- Finishes the filling hole of a moulded disinfectant tank: it seats the lid and holds a strainer.
- Datum: the floor of a round recess in the tank's top; mm.
- Tank: HDPE, 4 thick, with a 90 hole in the recess's floor. The recess is 104 across, with an R3 corner at its foot. Moulded faces are uneven, and the joint must be tight for good.
- Lid: a plug 79.2 across and 9 long, with an O-ring made for an 80 mm bore. Its 96 mm flange rests on top of the part, and should lie about 3 above the recess's floor.
- Strainer: a basket 70 across, which hangs by a rim 78 across and 2 thick, below the plug. It is lifted out by hand.
- Load: a hand's push on the lid.
- Dilute chlorine or peroxide. One per tank, 300 a year.

An O-ring needs a round, smooth bore, which the moulded tank can't offer. A turned ring brings it, and HDPE lets the ring be spin welded to the tank.

The flange is 97 across and 3 thick. It fits inside the recess's rounded corner and sets the lid's height. A spigot of 89.8 centres it in the 90 hole.

The bore is 80, with a 0.8 mm chamfer that leads the O-ring in. The lid's plug ends 6 below the recess's floor. The strainer's step therefore lies at 10: its rim takes 2, and 2 remain free, so the lid seats on the flange and not on the strainer. Below the step the bore narrows to 72, which passes the 70 mm basket and leaves 3 mm of ledge under its rim. The spigot is 16 long, so that ledge is 6 thick.

CAD program (FreeCAD, mm):

```python
"""Filler neck. z = 0 is spin welded on the floor of the tank's recess."""

import FreeCAD as App
import Part
from FreeCAD import Vector

FILLER_HOLE = 90
FILLER_BORE = 80
FILLER_EDGE = 0.8
NECK_D, NECK_T, NECK_L, NECK_STEP = 97, 3, 16, 10  # the filler's neck seats the lid, and the strainer hangs on its step
STRAINER_D = 70


def turned(profile):
    """A body of revolution about z, from (radius, z) corners."""
    points = [Vector(r, 0, z) for r, z in profile]
    face = Part.Face(Part.makePolygon(points + points[:1]))
    return face.revolve(Vector(0, 0, 0), Vector(0, 0, 1), 360)


NECK_R, NECK_THROAT = FILLER_HOLE / 2 - 0.1, STRAINER_D / 2 + 1
NECK_OUTSIDE = [(NECK_R - 1, -NECK_L), (NECK_R, 1 - NECK_L), (NECK_R, 0), (NECK_D / 2, 0), (NECK_D / 2, NECK_T)]
NECK_BORE = [(FILLER_BORE / 2 + FILLER_EDGE, NECK_T), (FILLER_BORE / 2, NECK_T - FILLER_EDGE), (FILLER_BORE / 2, -NECK_STEP), (NECK_THROAT, -NECK_STEP)]

neck = turned([(NECK_THROAT, -NECK_L)] + NECK_OUTSIDE + NECK_BORE)

result = neck
Part.show(result)
```
